A servo motor reads its shaft angle with a small magnet on the shaft's tail, facing a magnetic sensor. This part carries the magnet.
- Shaft end: 10 mm across, steel, with an M4 thread 8.5 mm deep on the axis.
- Magnet: 6 mm across, 2.5 mm thick, magnetised across its diameter, bonded in. The steel shaft must not draw off its field.
- Sensor: its face is 5.8 mm beyond the shaft's end. The magnet should be 1.3 mm from it.
- Room: a 16 mm bore round the axis.
- 3,000 rpm both ways, up to about 110 °C.
- It must be possible to tighten it with a socket once the shaft is in its bearings.
- 1,000 a year.

Brass does not disturb the magnet's field and is quick to turn and thread, so the holder is one piece of C360.

The sensor is 5.8 mm from the shaft and the gap is 1.3 mm, which makes the head 4.5 mm long. The magnet lies flush in a 6.1 mm seat, 2.5 deep, with 2 mm of brass between it and the steel shaft.

The head is a hexagon, 8 mm across flats, with its corners turned down to 9 mm. That leaves nearly 1 mm of wall round the magnet, and 3.5 mm of room to the bore around it. The M4 stub is 7 mm long, so it cannot reach the end of the shaft's thread. A 3 mm undercut, 1.6 wide, lies behind the head; without it the last thread would keep the head from seating square, and the magnet would wobble. The stub goes in with medium-strength threadlocker, which a socket can still undo: if the holder worked loose as the motor reverses, the magnet would turn on the shaft and the drive would read a false angle.

The part in CadQuery (millimetres):

```python
"""Magnet holder. z = 0 is the face toward the sensor; the head seats on the shaft's end at z = 4.5, and the stub points to +z."""

import math
import cadquery as cq

MAGNET_D, MAGNET_T, HOLDER_HEX, HOLDER_L, STUB_L = 6, 2.5, 8, 4.5, 7
HEAD_D, HEAD_EDGE = 9, 0.3
STUB_D, STUB_EDGE = 4, 0.5
RELIEF_D, RELIEF_W = 3, 1.6

hexagon = cq.Workplane("XY").polygon(6, HOLDER_HEX / math.cos(math.pi / 6)).extrude(HOLDER_L)
pocket = cq.Workplane("XY").circle((MAGNET_D + 0.1) / 2).extrude(MAGNET_T)
head = (
    cq.Workplane("XY")
    .circle(HEAD_D / 2)
    .extrude(HOLDER_L)
    .faces("<Z or >Z")
    .edges()
    .chamfer(HEAD_EDGE)
    .intersect(hexagon)
    .cut(pocket)
)

relief = cq.Workplane("XY", origin=(0, 0, HOLDER_L)).circle(RELIEF_D / 2).extrude(RELIEF_W)
stub = (
    cq.Workplane("XY", origin=(0, 0, HOLDER_L + RELIEF_W))
    .circle(STUB_D / 2)
    .extrude(STUB_L - RELIEF_W)
    .faces(">Z")
    .edges()
    .chamfer(STUB_EDGE)
)

result = head.union(relief).union(stub)
```
